Design the plate that closes the lower tier of a mobile robot and carries the narrower waist above it. The datum is the plate's centre, with x lengthwise.

From below come eight 20 mm posts at (±284, ±252.5) and (±337.5, ±195), and four wheel guide rods at (±42, ±182). All have an M5 thread in the end. Each pair of rods must find its own parallel before it is tightened, and a spring round each rod pushes the plate up with about 60 N. On top stand four 20 mm waist posts with M5 threads at (±273.5, ±170). Together they bring down about 500 N and up to 100 N m from a robot arm at one end.

A lidar stands at each of (±318, 0). Two M3 screws hold it, 23 mm from its middle in both x and y, on one diagonal. Its two leads must get down into the lower tier. Many power and signal cables also pass between the tiers near the middle. The covers follow a 700 × 530 mm outline with 45 mm corner chamfers. Fifty a year.

All loads arrive near the rim, while the cables want the middle. So this is a frame: a 10 mm 6061-T6 plate with a 440 × 280 mm window, its corners rounded to 20 mm. The window's edge stays 69 mm from the waist posts' axes and 42 mm from the rods' axes.

The plate is laser-cut, then drilled, countersunk and tapped in a jig, and powder coated. Screws into the lower posts are countersunk from above and those into the waist posts from below. The guide rods get 5.5 mm holes, whose play lets each pair line up.

The lidars' M3 threads go right through the plate, so a tap can run out. Beside each lidar, at y = 115, a 16 mm hole takes its leads down. It lies in the solid rim, clear of the posts.

The part in CadQuery (millimetres):

```python
"""Tier top."""

import cadquery as cq

CLEAR = {2.5: 2.9, 3: 3.4, 4: 4.5, 5: 5.5, 6: 6.6}
SINK = 2.24  # ISO 10642 head, in diameters
LENGTH, WIDTH, CORNER = 700, 530, 45
PLATE = 10
SKIN = 2.5
SKIN_BEND = 4
POST, SIDE_POST_X, END_POST_Y = 20, 284, 195
SIDE_POST_Y, END_POST_X = WIDTH / 2 - SKIN - POST / 2, LENGTH / 2 - SKIN - POST / 2
WAIST_L = 572
WAIST_POST_X = WAIST_L / 2 - SKIN - POST / 2
WAIST_POST_Y = 170
WINDOW_L, WINDOW_W, WINDOW_R = 440, 280, 20
LIDAR_X = 318
LIDAR_HOLES = 46
LIDAR_LEAD_Y = 115
CARRIER_Y = 182
ROD_X = 42


def four(x, y, at=(0, 0)):
    return [(at[0] + i * x, at[1] + j * y) for i in (-1, 1) for j in (-1, 1)]


SIDE_POSTS, END_POSTS = four(SIDE_POST_X, SIDE_POST_Y), four(END_POST_X, END_POST_Y)
WAIST_POSTS = four(WAIST_POST_X, WAIST_POST_Y)
RODS = four(ROD_X, CARRIER_Y)
LIDAR_SCREWS = [(side * (LIDAR_X + k * LIDAR_HOLES / 2), side * k * LIDAR_HOLES / 2) for side in (-1, 1) for k in (-1, 1)]

tier_outline = (
    cq.Workplane("XY")
    .box(LENGTH, WIDTH, PLATE, centered=(True, True, False))
    .edges("|Z").chamfer(CORNER)
    .edges("|Z").fillet(SKIN + SKIN_BEND)
)

window = (
    cq.Workplane("XY")
    .rect(WINDOW_L, WINDOW_W)
    .extrude(PLATE)
    .edges("|Z").fillet(WINDOW_R)
)

result = (
    tier_outline.cut(window)
    .faces(">Z").workplane(origin=(0, 0, PLATE))
    .pushPoints([(x, LIDAR_LEAD_Y) for x in (-LIDAR_X, LIDAR_X)]).hole(16)
    .faces(">Z").workplane(origin=(0, 0, PLATE))
    .pushPoints(SIDE_POSTS + END_POSTS).cskHole(CLEAR[5], SINK * 5, 90)
    .faces("<Z").workplane(origin=(0, 0, 0))
    .pushPoints(WAIST_POSTS).cskHole(CLEAR[5], SINK * 5, 90)
    .faces(">Z").workplane(origin=(0, 0, PLATE))
    .pushPoints(RODS).hole(CLEAR[5])
    .faces(">Z").workplane(origin=(0, 0, PLATE))
    .pushPoints(LIDAR_SCREWS).hole(3)  # tapped M3 right through
)
```
